Between a robot's tool face and a suction gripper sits an adapter, 100 a year, used indoors. Heights run forward from the tool face, angles from its locating pin. The face follows ISO 9409-1-50-4-M6: M6 threads on a 50 mm circle at 45° and every 90° on, a 31.5 mm recess 6 mm deep, and a 6 mm pin at radius 25 mm standing out 6.5 mm. A 9 mm plug comes through the centre. Behind the face a black rim 124 mm across ends at -0.5 mm.

The gripper's body pushes on from the front. It has a 110.4 mm bore, a rear edge at 8 mm, and countersunk holes for M4 screws pointing inwards at 19 mm, at -64, 56 and 176°. Its blower needs the space beyond 30 mm, and a spare loop of lead needs a room 85 mm across ahead of the screws. The gripper and a 3 kg carton load the joint with about 10 Nm while moving.

At this volume a mould can't pay, and 10 Nm on a ring this wide is only about 0.15 MPa. The disc behind it works harder: if it took all 10 Nm alone, on the line through two screw holes (67 mm of plastic, 8 mm thick), it would see 14 MPa, and printed PETG bears about 40. So it is printed in PETG, pilot down, with support under the disc.

A disc 124 mm across and 8 mm thick continues the rim behind it and gives the gripper's body its seat. From it a ring 110 mm across rises to 26 mm, with a chamfer that leads the body on. Its 92 mm bore leaves room for the lead, and its 9 mm wall takes three M4 inserts, 6 mm long, for the radial screws.

The pilot is 31.1 mm across and 4 mm long, so it stays clear of the recess's floor. PETG creeps under a tight screw, so each M6 hole is opened to 9 mm for a metal sleeve that carries the preload straight to the tool face. The sleeve is as long as the disc is thick, and a cap screw's 10 mm head laps the plastic by only 0.5 mm, too little to rely on when 10 Nm pulls with about 140 N at a screw. Each head therefore sits on an M6 washer, 12 mm across and 1.6 mm thick, which laps the plastic by 1.5 mm and presses on it with about 3 MPa under that pull. The screws are M6x20: through washer and disc they reach 10.4 mm into the tool face's 13 mm of thread. Their heads end at 15.6 mm, which leaves the lead's loop 14.4 mm below the blower. The pin gets a 6.2 mm hole and the plug a 16 mm one.

The part in CadQuery (millimetres):

```python
"""Tool adapter."""

import math
import cadquery as cq


def polar(radius, angle, z=0):
    return cq.Vector(radius * math.cos(math.radians(angle)), radius * math.sin(math.radians(angle)), z)


def spaced(count, start=0):
    return [start + k * 360 / count for k in range(count)]


ISO_PCD = 50
ISO_RECESS = (31.5, 6)
ISO_PIN = 6
ADAPTER_D, ADAPTER_T, ADAPTER_BOSS = 124, 8, (110, 92, 26)
PRINT_PLAY = 0.4
COLLAR_SCREWS, COLLAR_SCREW_Z = spaced(3, -64), 19
LIMITER_D = 9  # metal sleeves take the preload of the flange screws, and a 12 mm washer under each head holds the plastic
TOOL_PLUG = (9, 22)

boss = cq.Workplane("XY").circle(ADAPTER_BOSS[0] / 2).extrude(ADAPTER_BOSS[2]).faces(">Z").edges().chamfer(1)
recess = cq.Workplane("XY", origin=(0, 0, ADAPTER_T)).circle(ADAPTER_BOSS[1] / 2).extrude(ADAPTER_BOSS[2])
pilot = cq.Workplane("XY").circle((ISO_RECESS[0] - PRINT_PLAY) / 2).extrude(-(ISO_RECESS[1] - 2))  # pilot of ISO 9409-1

adapter = (
    cq.Workplane("XY")
    .circle(ADAPTER_D / 2)
    .extrude(ADAPTER_T)
    .union(boss)
    .cut(recess)
    .union(pilot)
    .faces(">Z")
    .workplane(origin=(0, 0, 0))
    .hole(TOOL_PLUG[0] + 7)
    .polarArray(ISO_PCD / 2, 45, 360, 4)
    .hole(LIMITER_D)
    .pushPoints([(ISO_PCD / 2, 0)])
    .hole(ISO_PIN + 0.2)
)

for a in COLLAR_SCREWS:
    plane = cq.Plane(origin=polar(ADAPTER_BOSS[0] / 2 + 1, a, COLLAR_SCREW_Z), xDir=(0, 0, 1), normal=polar(-1, a))
    adapter = adapter.cut(cq.Workplane(plane).circle(5 / 2).extrude(12))

result = adapter
```
